A survey drone's payload bay is closed from below by a removable cover, glued together from a left and a right half; design the right one. It continues the fuselage's outer surface. The opening is 459 mm long with 36 mm upper corners. Measured from its front upper edge, the fuselage is 127 mm in half width and 162 mm deep at 142 mm aft, and 128 and 156 mm at 342 mm aft. It is widest about 35 to 45 mm below the upper edge. A laser scanner looks out across the belly from 152 to 232 mm aft, below a line 134 mm down. Two flush screw plates, 44 x 12 mm, sit in the upper edge with their middles 66 and 393 mm aft. Plywood ribs will stiffen both ends. It flies at 75 km/h in light rain, and 240 are needed a year.

The cover is a large, thin, curved skin with hardly any load but air pressure, so I vacuum-form it from ABS with a 1.1 mm wall, then rout and paint it. The fuselage is widest below the cover's upper edge, and curls in again by 2 to 3 mm. A cover formed in one piece would lock in its tool there. Split on the centre plane, each half draws out sideways, and a 2° slope at the keel gives it draft.

I keep 0.5 mm clear of the opening all round, so the corners become 35.5 mm. The half stops 0.08 mm short of the centre plane, to leave room at the seam. The scanner's window is cut right through the belly edge, 80 mm long with 10 mm corners, so the two halves together leave one opening from side to side. The notches for the screw plates are 0.13 mm larger all round, for glue. Two 5 mm vents pierce the side.

The model, in build123d:

```python
"""Right bay half, mirrored from the left one. x runs to the left wing tip, y aft, z up; the opening's front upper edge lies at y = -342, z = 404."""

import math
from bisect import bisect
from collections import namedtuple
from functools import cache
from itertools import accumulate
from build123d import *

BOND = 0.13  # glue line under a formed skin
SEAM = 0.08  # each half stops this short of its parting
GAP = 0.5  # round hatches and at field joints
HULL = [
    (-815, 34, 288, 356, 322, 2, 2),
    (-765, 62, 271, 383, 322, 2.1, 2.1),
    (-690, 88, 258, 415, 326, 2.1, 2.2),
    (-560, 110, 245, 461, 336, 2.2, 2.3),
    (-430, 121, 240, 488, 350, 2.3, 2.4),
    (-320, 125, 240, 497, 360, 2.5, 2.5),
    (-200, 127, 242, 497, 366, 2.6, 2.5),
    (0, 128, 248, 486, 370, 2.6, 2.5),
    (150, 124, 256, 470, 370, 2.6, 2.5),
    (300, 108, 263, 452, 368, 2.5, 2.4),
    (460, 85, 269, 434, 362, 2.4, 2.3),
    (625, 65, 276, 414, 350, 2.3, 2.2),
    (810, 49, 285, 386, 335, 2.1, 2.1),
    (1000, 32, 288, 352, 320, 2, 2),
]
NOSE_Y = HULL[0][0]
TAIL_JOINT = 625
HULL_WALL = 1.1
KEEL_DRAFT = 2  # the halves meet in a shallow ridge
BAY_FRONT, BAY_REAR, BAY_TOP, BAY_CORNER = -342, 117, 404, 36
WINDOW_Y, WINDOW_LENGTH, WINDOW_TOP = -150, 80, 270  # the scanner looks out across the belly
BAY_LOCK_Y, BAY_LOCK_Z, BAY_LOCK_X = (-290, 65), 397, 120  # where the screws bear
KEEPER_LENGTH, KEEPER_HEIGHT, KEEPER_CORNER, KEEPER_NOSE = 44, 12, 3, 8  # a slim plate in the bay's top edge, with the screw near its outer end
BAY_VENTS, BAY_VENT_Z, BAY_VENT_D = (-246, -120), 310, 5
WEB_X = 70
Panel = namedtuple("Panel", "root tip lead trail rake thick camber")
WING = Panel(130, 1957, (0, 0.056), (450, -0.061), (1680, 208, 4), 0.115, 0.04)
WING_PLACE = Pos(0, -315, 447) * Rot(-1.5, 0, 0)
SKIN = 0.7
CABLE_Y = 208
ROOT_BLEND = [(0, 28, 28), (0.05, 21, 23), (0.15, 12, 20), (0.35, 6.5, 19), (0.55, 9, 20), (0.75, 14, 21), (0.9, 18, 22), (1, 19, 24)]
BLEND_FORE, BLEND_AFT, BLEND_DRAFT = 42, 50, 2  # how far it runs on past the edges, and its draft at the wing
BLEND_SINK = 0.15  # it runs out this far under the fuselage's skin


def aim(origin, z_dir, x_dir=None):
    return Location(Plane(origin, x_dir, z_dir))


def point(place, x=0, y=0, z=0):
    return (place * Pos(x, y, z)).position


def block(x0, x1, y0, y1, z0, z1):
    return Solid.make_box(x1 - x0, y1 - y0, z1 - z0, Plane((x0, y0, z0)))


def rod(diameter, a, b):
    a, b = Vector(a), Vector(b)
    return Solid.make_cylinder(diameter / 2, (b - a).length, Plane(a, z_dir=b - a))


def along(span, count=12):
    return [span[0] + (span[1] - span[0]) * k / count for k in range(count + 1)]


def spline(points):
    return Edge.make_spline(points, parameters=list(range(len(points))))


def closed(curve, *points):
    """A wire of the curve and straight lines from its end, through the points, back to its start."""
    path = [curve @ 1, *map(Vector, points), curve @ 0]
    return Wire([curve, *(Edge.make_line(a, b) for a, b in zip(path, path[1:]))])


def smooth(rows, at):
    """The values between rows, on curves that pass through them and never overshoot."""
    k = min(max(bisect([r[0] for r in rows], at) - 1, 0), len(rows) - 2)
    rate = lambda i, c: (rows[i + 1][c] - rows[i][c]) / (rows[i + 1][0] - rows[i][0])

    def slope(i, c):
        if i in (0, len(rows) - 1):
            end, inner = (0, 1) if i == 0 else (i - 1, i - 2)
            return rate(end, c) + (rate(end, c) - rate(inner, c)) * 0.4
        p, q = rate(i - 1, c), rate(i, c)
        return 2 * p * q / (p + q) if p * q > 0 else 0

    h = rows[k + 1][0] - rows[k][0]
    t = (at - rows[k][0]) / h
    return [(1 + 2 * t) * (1 - t) ** 2 * rows[k][c] + t * (1 - t) ** 2 * h * slope(k, c) + t * t * (3 - 2 * t) * rows[k + 1][c] + t * t * (t - 1) * h * slope(k + 1, c) for c in range(1, len(rows[0]))]


def stations(start, end, count, swing):
    """Places between start and end at even steps along the curve swing()."""
    fine = [start + (end - start) * k / 400 for k in range(401)]
    run = [0, *accumulate(math.hypot(b - a, swing(b) - swing(a)) for a, b in zip(fine, fine[1:]))]
    spots = [(bisect(run, s := run[-1] * k / count) - 1, s) for k in range(1, count)]
    return [start, *(fine[i] + (fine[i + 1] - fine[i]) * (s - run[i]) / (run[i + 1] - run[i]) for i, s in spots), end]


def hull_point(y, turn):
    """The skin at y, turn degrees round from the spine."""
    half, belly, spine, mid, above, below = smooth(HULL, y)
    s, c = math.sin(math.radians(turn)), math.cos(math.radians(turn))
    high, power = (spine - mid, above) if c > 0 else (belly - mid, below)
    r = (abs(s) ** power + abs(c) ** power) ** (-1 / power)
    lean = math.tan(math.radians(KEEL_DRAFT)) * half * abs(s) * c * c * math.copysign(1, c)
    return Vector(half * r * s, y, mid + high * r * abs(c) - lean)


def hull_normal(y, turn):
    a, b = max(turn - 0.5, 0), min(turn + 0.5, 180)
    return (hull_point(y, b) - hull_point(y, a)).cross(hull_point(y + 1, turn) - hull_point(y - 1, turn)).normalized()


def hull_side(y, inset=0.0, count=20):
    """The left half of the section at y, from spine to belly, inset square to the skin."""
    points = []
    for k in range(count + 1):
        turn = 180 * k / count
        p, n = hull_point(y, turn), hull_normal(y, turn)
        flat = Vector(n.X if 0 < k < count else 0, 0, n.Z)
        points.append(p - flat * (inset / flat.length**2))
    return points


def hull_turn(y, z):
    """How far round from the spine the skin at y has this height."""
    low, high = 0, 180
    while high - low > 1e-4:
        turn = (low + high) / 2
        low, high = (turn, high) if hull_point(y, turn).Z > z else (low, turn)
    return low


def hull_stations(start, end):
    return stations(start, end, max(round((end - start) / 35), 8), lambda y: 2 * smooth(HULL, y)[0])


@cache
def half_hull(start, end, inset=0.0, skirt=4):
    """Its left half, which runs on past the parting by a skirt."""
    sides = [hull_side(y, inset) for y in hull_stations(start, end)]
    return Solid.make_loft([closed(spline(s), s[-1] + Vector(-skirt, 0, -skirt / 20), s[0] + Vector(-skirt, 0, skirt / 20)) for s in sides])


def bay_outline(grow=0.0):
    """The payload bay, seen from the side."""
    with BuildSketch(Plane.YZ) as outline:
        with Locations(((BAY_FRONT + BAY_REAR) / 2, BAY_TOP - 100)):
            Rectangle(BAY_REAR - BAY_FRONT + 2 * grow, 200 + 2 * grow)
        fillet(outline.vertices().group_by(Axis.Y)[-1], BAY_CORNER + grow)
    return outline.sketch


def lead(panel, x):
    start, back, power = panel.rake
    return panel.lead[0] + panel.lead[1] * (x - panel.root) + back * (max(x - start, 0) / (panel.tip - start)) ** power


def trail(panel, x):
    return panel.trail[0] + panel.trail[1] * (x - panel.root)


def foil(panel, u, side):
    """Height of the upper (1) or lower (-1) side over the chord, at u along it; both as parts of the chord."""
    thick = 5 * panel.thick * (0.2969 * math.sqrt(u) - 0.126 * u - 0.3516 * u**2 + 0.2843 * u**3 - 0.1036 * u**4)
    return 4 * panel.camber * u * (1 - u) * (1.2 - u / 2) + side * thick


def foil_side(panel, x, side, out=SKIN, count=16, end=1.0):
    """One side of the section at x, from nose to tail, so far outside the skin's inner face."""
    swept = math.hypot(1, lead(panel, x + 0.5) - lead(panel, x - 0.5))
    nose = lead(panel, x) + SKIN * swept
    chord, points = trail(panel, x) - nose, []
    for k in range(count + 1):
        u = end * (k / count) ** 2
        rise = (foil(panel, u + 1e-4, side) - foil(panel, u, side)) / 1e-4
        normal = Vector(0, -1, 0) if k == 0 else Vector(0, -side * rise, side).normalized()
        lift = side * SEAM * u
        points.append(Vector(x, nose + u * chord + out * normal.Y * (swept if normal.Y < 0 else 0), chord * foil(panel, u, side) + lift + out * normal.Z))
    return points


BRIDGE_STEPS = along((0, 1), 10)


def bridge(start, heading, end, normal):
    """Points of a fillet that leaves start along the heading, and runs out at end into the surface that has this normal."""
    corner = start + heading * ((end - start).dot(normal) / heading.dot(normal))
    return [start * (1 - t) ** 2 + corner * (2 * t * (1 - t)) + end * t**2 for t in BRIDGE_STEPS]


def ring_wire(points):
    """A smooth closed wire in two halves, so that a loft can't twist it."""
    half = len(points) // 2
    start, middle = ((points[k + 1] - points[k - 1]) * (2 / 3) - (points[k + 2] - points[k - 2]) / 12 for k in (0, half))
    runs = (points[: half + 1], [start, middle]), ([*points[half:], points[0]], [middle, start])
    return Wire([Edge.make_spline(list(run), ways, parameters=list(range(half + 1)), scale=False) for run, ways in runs])


def blend(bridges, first, last):
    """The solid inside a ring of fillets. Each end closes on a point inside the body that it joins, or flat."""
    rings = [ring_wire(points) for points in zip(*bridges)]
    ends = [Shell.make_loft([ring, Vertex(*apex)], True) if apex else Face(ring) for ring, apex in ((rings[0], first), (rings[-1], last))]
    return Solid(Shell([face for skin_ in (Shell.make_loft(rings), *ends) for face in skin_.faces()]))


STUB_END, STUB_OVERRUN = WING.root - GAP, 2  # the fuselage is formed on past its root face, and trimmed
STUB_WELD = 7, 0.22  # the two walls of the trailing edge close up over so many wall thicknesses, and over this part of the blend


def root_point(turn, inset=0.0, short=0.0):
    """On the wing's root section, turn degrees round from the trailing edge, over the top first. Inside the shell the section ends short of that edge."""
    u = (1 + math.cos(math.radians(turn))) / 2 * (1 - short / (trail(WING, WING.root) - lead(WING, WING.root)))
    upper, lower = (foil_side(WING, WING.root, side, SKIN - inset, 1, u)[u > 0] for side in (1, -1))
    p = (upper + lower) / 2 if turn == 0 else upper if turn < 180 else lower
    return point(WING_PLACE, STUB_END + STUB_OVERRUN + inset, p.Y, p.Z)


def root_blend(inset=0.0, count=60):
    """The left wing's stub, which flows into the fuselage all round."""
    bridges, shorts = [], [inset * (1 + STUB_WELD[0] * math.exp(-((t / STUB_WELD[1]) ** 4))) for t in BRIDGE_STEPS]
    for turn in along((0, 360), count)[:-1]:
        u, wave = (1 + math.cos(math.radians(turn))) / 2, math.sin(math.radians(turn))
        reach = Vector(0, BLEND_AFT * u**10 - BLEND_FORE * (1 - u) ** 8, smooth(ROOT_BLEND, u)[wave < 0] * math.tanh(3 * wave))
        _, y, z = root_point(turn) + reach
        foot, normal = (form(y, hull_turn(y, z)) for form in (hull_point, hull_normal))
        heading = Vector(-1, 0, 0) + reach.normalized() * math.tan(math.radians(BLEND_DRAFT))
        bridges.append([bridge(root_point(turn, inset, short), heading, foot - normal * (inset + BLEND_SINK), normal)[k] for k, short in enumerate(shorts)])
    return blend(bridges, None, point(WING_PLACE, WEB_X / 2, CABLE_Y, -40))


@cache
def winged_hull(past, inset=0.0, skirt=4):
    """The left half of the fuselage with its wing stub, run on past both ends."""
    return half_hull(NOSE_Y - past, TAIL_JOINT + past, inset, skirt) + root_blend(inset)


BAY_LOCKS = [aim((BAY_LOCK_X, y, BAY_LOCK_Z), (1, 0, 0), (0, 1, 0)) for y in BAY_LOCK_Y]


@cache
def half_shell():
    return (winged_hull(2) - winged_hull(4, HULL_WALL, 5)) & block(SEAM, STUB_END, NOSE_Y, TAIL_JOINT, 0, 600)


def window_outline():
    with BuildSketch(Plane.YZ) as outline:
        with Locations((WINDOW_Y, WINDOW_TOP - 50)):
            RectangleRounded(WINDOW_LENGTH, 100, 10)
    return outline.sketch


def keeper_prism(place, grow=0.0):
    """Stands through the bay's side at a lock, and runs on above its top edge."""
    y = place.position.Y
    middle = y - math.copysign(KEEPER_LENGTH / 2 - KEEPER_NOSE, y - WINDOW_Y)
    with BuildSketch(Plane.YZ.offset(BAY_LOCK_X - 10)) as outline:
        with Locations((middle, BAY_TOP - GAP)):
            RectangleRounded(KEEPER_LENGTH + 2 * grow, 2 * (KEEPER_HEIGHT + grow), KEEPER_CORNER + grow)
    return Solid.extrude(outline.sketch.face(), (30, 0, 0))


@cache
def make_left_bay_half():
    with BuildPart() as part:
        add(half_shell())
        extrude(bay_outline(-GAP), 200, both=True, mode=Mode.INTERSECT)
        extrude(window_outline(), 200, both=True, mode=Mode.SUBTRACT)
        add([keeper_prism(p, BOND) for p in BAY_LOCKS] + [rod(BAY_VENT_D, (0, y, BAY_VENT_Z), (200, y, BAY_VENT_Z)) for y in BAY_VENTS], mode=Mode.SUBTRACT)
    return part.part


shape = make_left_bay_half()

with BuildPart() as part:
    add(shape.mirror(Plane.YZ))

result = part.part
```
